This is the steel core of the rotor in a 5.5 kW two-pole induction motor running at about 2,900 rpm.

It turns in a stator with a 106 mm bore, 24 slots and a length of 120 mm. It must pass 18 N m to a solid steel shaft 42.06 mm in diameter, which sags up to 0.03 mm. An aluminium cage will be cast into it and needs at least 1,700 mm² of bar section in total. The molten metal must not escape at the rim.

Flux per pole is 9.3 mWb. The motor should start smoothly, without locking to the stator's slots. Plan for 3,000 a year.

Smooth starting settles the slots: there are 20, not the stator's 24, and they twist by 15° over the 120 mm length, which is one stator slot. The laminations are stamped from 0.5 mm M400-50A and interlocked with that skew.

Each slot gives about 94 mm², or 1,880 mm² in all. It widens from 4.3 to 9 mm going outward, so the teeth between stay 7 mm wide. The slots are closed by a 1.5 mm bridge at the rim, which holds the molten aluminium in.

Only 15 mm of core lies under the slots, too little for half the flux. The solid shaft carries part of it: over the full 36 mm radius the density is about 1.1 T. The 42 mm bore is pressed on the shaft with 0.06 mm of interference, which takes the torque. The outside is ground to 105 mm after casting, for an even 0.5 mm gap.

The part in build123d (millimetres):

```python
"""Rotor core."""

from build123d import *

CORE_L = 120
STATOR_BORE_R = 53
AIR_GAP = 0.5
SLOTS = 24
BARS = 20
SKEW = 360 / SLOTS
CORE_D = 42


def outline(points):
    """A face through (x, y) corners; a third number rounds that corner."""
    with BuildSketch() as s:
        Polygon(*[p[:2] for p in points], align=None)
        for p in points:
            if len(p) > 2:
                fillet(s.vertices().sort_by_distance((*p[:2], 0))[0], p[2])
    return s.sketch


def turned(points):
    with BuildPart() as p:
        with BuildSketch(Plane.XZ):
            add(outline(points))
        revolve(axis=Axis.Z)
    return p.part


def ring(bore, outside, length):
    return turned([(bore / 2, 0), (outside / 2, 0), (outside / 2, length), (bore / 2, length)])


def rotor_bars():
    """Skewed by one stator slot over the core, between parallel teeth 7 wide; they run 1 into each end ring."""
    section = Pos(Z=-1) * outline([(36, -2.15, 1.5), (51, -4.5, 3), (51, 4.5, 3), (36, 2.15, 1.5)])
    bar = Solid.extrude_linear_with_rotation(section.face(), (0, 0, -1), (0, 0, CORE_L + 2), SKEW * (CORE_L + 2) / CORE_L)
    return [Rot(Z=k * 360 / BARS) * bar for k in range(BARS)]


stock = 0

with BuildPart() as p:
    add(ring(CORE_D, 2 * (STATOR_BORE_R - AIR_GAP + stock), CORE_L))
    add(rotor_bars(), mode=Mode.SUBTRACT)

result = p.part
```
